This cap closes the stern of a sealed instrument hull at 10 m of water and lets all its leads out. The hull is 127 mm outside; its bore is 121 for the first 11 mm, then tapers to a 118 land that ends 50 deep, and three M4 screws come in radially 7 from the end, at 30, 150 and 270 degrees, counted from inboard towards the top. On the outer face, measured from the hull's axis, it takes an M16 x 1.5 elbow stud to ISO 6149 at 22 inboard; three M10 x 1 connectors with 10 mm threads on a radius of 38 at 230, 270 and 310 degrees; a pulling plate on two M5 screws at 2 and 15 outboard; and a shield 120 across on two M4 screws at ±10, 23 below. Fifteen a year, in sewage.

Sealing and ports set this shape; strength doesn't. At 1 bar the end plate sees about 1 MPa, and the water presses the cap home with about 1.1 kN. I turn it from 6061-T6 bar, mill the ports and anodise it.

The end is 16 mm thick, because the M16 port needs 14 mm of thread. The connector holes run right through for their leads. The M5 and M4 holes stop short of the dry side.

The spigot is stepped like the bore: 120.8 mm at the screws, then 117.8 mm with two grooves for 3.5 mm O-rings. The rings therefore pass the screw holes unsqueezed.

Inside, the hollow is 104 mm wide behind the seals and narrows to 96 mm at the screws. That leaves at least 4 mm of metal beyond the blind M4 holes. The outer face is flat over 120 mm to seat the shield.

CAD program (build123d, mm):

```python
"""Far stern cap. x points inboard and y up from the hull's axis; z runs from the hull's end into the hull, so the outer face is at z = -22."""

import math
from functools import cache
from build123d import *

UP = (0, 0, 1)
DOWN = (0, 0, -1)
SIDES = (-1, 1)
PITCH = {3: 0.5, 4: 0.7, 5: 0.8, 6: 1, 8: 1.25, 12: 1.75}
FINE = 1  # pitch of the connectors' M10 threads
HULL_D = 127
HULL_LAND = 118
HULL_MOUTH = (121, 11)
CAP_SPIGOT = 36
CAP_SEALS = (20.5, 28.5)
CAP_CORD = 3.5
CAP_SCREW = 7
CAP_HOLLOW, CAP_STEP, CAP_THREAD = (96, 104), 14, (6.2, 7.4)  # 4 of metal stay between the screw holes, tapped and drilled so deep, and the dry side
CAP_ANGLES = (30, 150, 270)
STERN_FLANGE = 22
STERN_D = 124
STERN_LIP = 3
STERN_RIBS = (-16, -9)
STERN_FLOOR = -6
PORT_R, PORTS = 38, {"link": (270, 340), "camera": (310, 50), "sonar": (230, 300)}  # low on the stern caps: angles of port and plug from inboard
SHIELD_SCREW = (10, -23)
RISER_IN = 22
WING_SCREW_X = (-2, -15)
ELBOW_THREAD = 16
ELBOW_PITCH = 1.5
PORT_DEPTH, PORT_CONE = 14, (17.8, 2.4, 15)  # their ports to ISO 6149-1: the thread's depth; mouth, depth and angle of the O-ring's cone


def cos(degrees):
    return math.cos(math.radians(degrees))


def sin(degrees):
    return math.sin(math.radians(degrees))


def tan(degrees):
    return math.tan(math.radians(degrees))


def spot(x, y, z, way=UP, across=None):
    """A place whose z points out of a hole, or up a screw's head."""
    return Location(Plane((x, y, z), x_dir=across, z_dir=way))


def radial(diameter, z, angles):
    return [spot(diameter / 2 * cos(a), diameter / 2 * sin(a), z, (cos(a), sin(a), 0)) for a in angles]


def raised(places, by):
    return [place * Pos(0, 0, by) for place in places]


def stern_port(side, name):
    """On a stern cap's face, with x along the plug's lead."""
    at, aim = PORTS[name]
    return spot(PORT_R * cos(at), side * PORT_R * sin(at), -STERN_FLANGE, DOWN, (cos(aim), side * sin(aim), 0))


STERN_PORTS = [[stern_port(-1, "link")], [stern_port(1, name) for name in PORTS]]
WING_SCREWS = [spot(x, 0, -STERN_FLANGE, DOWN) for x in WING_SCREW_X]


def line_through(points, closed=False):
    """Straights through corners (x, y, z); a fourth number rounds that corner."""
    where, edges, ends = [Vector(*p[:3]) for p in points], [], []
    for k, point in enumerate(points):
        here = where[k]
        if len(point) < 4:
            ends.append((here, None, here))
            continue
        back, on = (where[k - 1] - here).normalized(), (where[(k + 1) % len(where)] - here).normalized()
        half = back.get_angle(on) / 2
        reach = point[3] / tan(half)
        ends.append((here + back * reach, here + (back + on).normalized() * (point[3] / sin(half) - point[3]), here + on * reach))
    for k, (start, middle, end) in enumerate(ends):
        if middle is not None:
            edges.append(Edge.make_three_point_arc(start, middle, end))
        following = ends[(k + 1) % len(ends)][0]
        if (closed or k + 1 < len(ends)) and (following - end).length > 1e-6:
            edges.append(Edge.make_line(end, following))
    return Wire(edges)


def outline(*points):
    """A face in XY through corners (x, y); a third number rounds that corner."""
    face = Face(line_through([(p[0], p[1], 0, *p[2:]) for p in points], closed=True))
    return face if face.normal_at().Z > 0 else -face


def turn(*points, mode=Mode.ADD):
    """Revolves a half section of (diameter, z) corners about Z."""
    revolve(Plane.XZ * outline(*[(p[0] / 2, *p[1:]) for p in points]), Axis.Z, mode=mode)


def drum(diameter, z0, z1, bore=0, mode=Mode.ADD):
    turn((bore, z0), (diameter, z0), (diameter, z1), (bore, z1), mode=mode)


def peg(places, diameter, depth, above=0, mode=Mode.ADD):
    with Locations(*raised(places, above)):
        Cylinder(diameter / 2, depth + above, align=(Align.CENTER, Align.CENTER, Align.MAX), mode=mode)


def hole(places, diameter, depth, above=0):
    peg(places, diameter, depth, above, Mode.SUBTRACT)


def tapped(places, size, depth, pitch=None, above=0, drilled=None):
    """A thread at its major diameter, drilled three pitches deeper unless a drilled depth is given."""
    pitch = pitch or PITCH[size]
    hole(places, size - pitch, drilled or depth + 3 * pitch, above)
    hole(places, size, depth, above)


def gland_depth(cord):
    """Radial room of an O-ring, for a squeeze of 20 %."""
    return 0.8 * cord


def seal_groove(bore, z, cord):
    width = round(1.35 * cord, 1)
    drum(bore + 1, z - width / 2, z + width / 2, bore - 2 * gland_depth(cord), Mode.SUBTRACT)


def hull_cap(flange, floor, angles):
    """A flange, given by its corners, on the stepped spigot with its two seals and three screws; z = 0 is the hull's end."""
    d, step, deep, (narrow, wide) = HULL_LAND - 0.2, HULL_MOUTH[0] - 0.2, HULL_MOUTH[1], CAP_HOLLOW
    turn(*flange, (HULL_D, 0), (step, 0), (step, deep - 0.5), (d, deep + 1), (d, CAP_SPIGOT - 3), (d - 2, CAP_SPIGOT),
         (wide, CAP_SPIGOT), (wide, CAP_STEP), (narrow, CAP_STEP), (narrow, floor), (0, floor))
    for z in CAP_SEALS:
        seal_groove(HULL_LAND, z, CAP_CORD)
    tapped(radial(step, CAP_SCREW, angles), 4, CAP_THREAD[0], above=1, drilled=CAP_THREAD[1])


def elbow_port(place, drilled=None):
    """The cone leads the O-ring in and squeezes it; from its foot a chamfer runs into the thread."""
    mouth, depth, angle = PORT_CONE
    foot = mouth - 2 * depth * tan(angle)
    tapped([place], ELBOW_THREAD, PORT_DEPTH, ELBOW_PITCH, drilled=drilled)
    add(place * lathe_shape((0, 0), (mouth, 0), (foot, -depth), (0, -depth - foot / 2)), mode=Mode.SUBTRACT)


@cache
def lathe_shape(*points):
    with BuildPart() as part:
        turn(*points)
    return part.part


side = 1
ports = STERN_PORTS[1]

floor = STERN_FLANGE + STERN_FLOOR
with BuildPart() as part:
    hull_cap([(0, -STERN_FLANGE), (STERN_D - 4, -STERN_FLANGE), (STERN_D, 2 - STERN_FLANGE), (STERN_D, -STERN_LIP), (HULL_D, -STERN_LIP)], STERN_FLOOR,
        [side * a for a in CAP_ANGLES])
    for z in STERN_RIBS:
        drum(HULL_D, z - 2, z + 2, STERN_D - 8, Mode.SUBTRACT)
    elbow_port(spot(RISER_IN, 0, -STERN_FLANGE, DOWN), floor)
    tapped(ports, 10, 12, FINE, drilled=floor)
    tapped(WING_SCREWS, 5, 9.5)
    tapped([spot(s * SHIELD_SCREW[0], side * SHIELD_SCREW[1], -STERN_FLANGE, DOWN) for s in SIDES], 4, 8.6, drilled=9.8)

result = part.part
```
